The last wheel of a toy gearbox also has to bring the drive out of the case to one of the robot's arms. Positions count along the output axis from the middle of the case. An 11-tooth pinion of module 0.5, on an axis 12 mm away, lies between 4.3 and 7.8 mm. It has a 20° pressure angle, a profile shift of +0.3 module and a 4.4 mm root circle. A free-running gear ends at 4.6 mm. The case wall stands from 8.2 to 9.4 mm and has a 5.7 mm hole. The arm's socket starts at 16.5 mm, is 6 mm deep and fits a shaft 5.4 mm across with flats 3.7 mm apart. A steel axle carries the drive on to the other arm; its end, 2 mm square with the corners on a 2.5 mm circle, reaches from 4.75 to 16.3 mm. Any of these connections may see 0.176 N·m, at up to 47 rpm. The yearly need is 100,000.

Wheel, bearing journal and shaft end are one acetal moulding, so no joint lies between the teeth and the near arm's socket. The wheel has 37 teeth and is 3 mm thick. At 0.176 N·m its teeth carry 19 N.

The steel axle presses into a square seat 0.05 mm tight and 11.5 mm deep. Its four flats, each 1.5 mm wide, then bear about 21 MPa. A shorter seat would raise that in proportion. The steel also backs the shaft almost up to the socket.

A 7.4 mm collar runs against the case wall with 0.15 mm of play. The 5.6 mm journal beyond it has 0.1 mm in its hole. The shaft end tapers by its draft, so the 5.4 × 3.7 mm section is set exactly at the socket's mouth.

A ring-shaped recess, 1.2 mm deep, thins the web round the collar so that it cools evenly and the wheel stays flat. A cored hole runs from the seat to the tip for the same reason.

The part in CadQuery (millimetres):

```python
"""Output gear."""

from math import acos, cos, degrees, pi, radians, sin, sqrt, tan
import cadquery as cq

DRAFT = 0.6
SLOPE = tan(radians(DRAFT))
LEAD_IN = 0.3
PRESS = 0.05
CASE_T = 18.8
SEAM_X = 0.7
CASE_FLOOR = 1.2
MODULE, PRESSURE_ANGLE, ROOT_ROUND, BACKLASH = 0.5, 20, 0.27, 0.1
WHEEL_FORM = (-0.3, 1.15, 1.25)
WHEEL_TEETH = 37
END_PLAY = 0.15
SECOND_Z = -1.3
SECOND_H = 6.6
OUTPUT_Z, OUTPUT_T = SECOND_Z + SECOND_H + END_PLAY, 3
OUTPUT_RECESS, OUTPUT_RECESS_D = 1.2, 14.5
GATE_AT, GATE_WELL, GATE_WELL_DEPTH = 3.2, 2, 0.4  # the gate scar lies sunk in a well
COLLAR_D = 7.4
COLLAR_T = 1.2
COLLAR_Z = CASE_T / 2 - CASE_FLOOR - END_PLAY
AXLE_D, AXLE_AF, AXLE_L = 2.5, 2, 30  # round under the free-running gear, square at both ends
AXLE_LAND = SECOND_H + 2 * END_PLAY
AXLE_GRIP = (AXLE_L - AXLE_LAND) / 2
GEAR_BACK = OUTPUT_Z - SEAM_X
SHAFT_D, SHAFT_AF, SHAFT_ROUND, SHAFT_CORE = 5.4, 3.7, 0.6, 1.5  # TT output shaft
SHAFT_L, JOURNAL_D = 45, 5.6
SOCKET_L = 6
COUPLER_X = SHAFT_L / 2 - SOCKET_L


def polar(radius, angle):
    return radius * cos(radians(angle)), radius * sin(radians(angle))


def double_d(z, diameter, flats):
    """A circle with two flats that run along x."""
    r, y = diameter / 2, flats / 2
    x = sqrt(r**2 - y**2)
    return (
        cq.Workplane("XY", origin=(0, 0, z))
        .moveTo(-x, -y)
        .lineTo(x, -y)
        .threePointArc((r, 0), (x, y))
        .lineTo(-x, y)
        .threePointArc((-r, 0), (-x, -y))
        .close()
    )


def involute(angle):
    return tan(angle) - angle


def tooth_angle(teeth, shift, radius):
    """Half the angle that an involute tooth takes up at this radius."""
    pressure = radians(PRESSURE_ANGLE)
    pitch_radius = MODULE * teeth / 2
    thickness = MODULE * (pi / 2 + 2 * shift * tan(pressure)) - BACKLASH / 2
    there = acos(min(pitch_radius * cos(pressure) / radius, 1))
    return degrees(thickness / 2 / pitch_radius + involute(pressure) - involute(there))


def gear_outline(z, teeth, form):
    """A spur gear with one tooth on +x."""
    shift, addendum, dedendum = form
    pitch_radius = MODULE * teeth / 2
    tip, root = pitch_radius + MODULE * (addendum + shift), pitch_radius - MODULE * (dedendum - shift)
    heel = root + MODULE * ROOT_ROUND
    foot = max(heel, pitch_radius * cos(radians(PRESSURE_ANGLE)))
    middle_radius = (3 * foot + 2 * tip) / 5
    half, waist, point = (tooth_angle(teeth, shift, r) for r in (foot, middle_radius, tip))
    step = 360 / teeth
    outline = cq.Workplane("XY", origin=(0, 0, z)).moveTo(*polar(heel, -half))
    for middle in (k * step for k in range(teeth)):
        if foot > heel:
            outline = outline.lineTo(*polar(foot, middle - half))
        outline = (
            outline.threePointArc(polar(middle_radius, middle - waist), polar(tip, middle - point))
            .lineTo(*polar(tip, middle + point))
            .threePointArc(polar(middle_radius, middle + waist), polar(foot, middle + half))
        )
        if foot > heel:
            outline = outline.lineTo(*polar(heel, middle + half))
        outline = outline.threePointArc(polar(root, middle + step / 2), polar(heel, middle + step - half))
    return outline.close()


def gate_well(back):
    return cq.Workplane(
        obj=cq.Solid.makeCone(
            GATE_WELL / 2, GATE_WELL / 2 - GATE_WELL_DEPTH / 2, GATE_WELL_DEPTH, cq.Vector(GATE_AT, 0, back)
        )
    )


def shaft_end():
    """Collar, journal and flats, with z from the middle of the case. The shaft's 5.4 x 3.7 holds at the mouth of the arm's socket."""
    root = CASE_T / 2 + SHAFT_ROUND
    draft = 2 * SLOPE * (COUPLER_X - root)
    flats = (
        double_d(root, SHAFT_D + draft, SHAFT_AF + draft)
        .extrude(SHAFT_L / 2 - root, taper=DRAFT)
        .edges(">Z")
        .chamfer(LEAD_IN)
    )
    seat = cq.Workplane("XY", origin=(0, 0, COLLAR_Z))
    journal = seat.circle(JOURNAL_D / 2).extrude(root - COLLAR_Z)
    collar = cq.Workplane("XY", origin=(0, 0, COLLAR_Z)).circle(COLLAR_D / 2).extrude(-COLLAR_T)
    return flats.union(journal).union(collar)


def axle_square(z, grow):
    """The section of the axle's ends: four flats on the round wire."""
    return (
        cq.Sketch()
        .circle((AXLE_D + grow) / 2)
        .rect(AXLE_AF + grow, AXLE_AF + grow, mode="i")
        .moved(cq.Location(cq.Vector(0, 0, z)))
    )


def axle_socket(start):
    """The square seat for the axle, which bottoms in it; then a cored hole on to the shaft's tip."""
    floor = start + AXLE_GRIP
    seat = (
        cq.Workplane("XY")
        .placeSketch(
            axle_square(start, 2 * LEAD_IN),
            axle_square(start + LEAD_IN, -PRESS),
            axle_square(floor, -PRESS),
        )
        .loft(ruled=True)
    )
    core = cq.Solid.makeCone(SHAFT_CORE / 2 - 0.1, SHAFT_CORE / 2, SHAFT_L / 2 - floor, cq.Vector(0, 0, floor))
    return seat.union(cq.Workplane(obj=core))


recess = (
    cq.Workplane("XY", origin=(0, 0, GEAR_BACK + OUTPUT_T))
    .circle(OUTPUT_RECESS_D / 2)
    .circle(COLLAR_D / 2)
    .extrude(-OUTPUT_RECESS)
)

gear = (
    gear_outline(GEAR_BACK, WHEEL_TEETH, WHEEL_FORM)
    .extrude(OUTPUT_T)
    .cut(recess)
    .union(shaft_end())
    .cut(axle_socket(GEAR_BACK))
    .cut(gate_well(GEAR_BACK))
)

result = gear
```
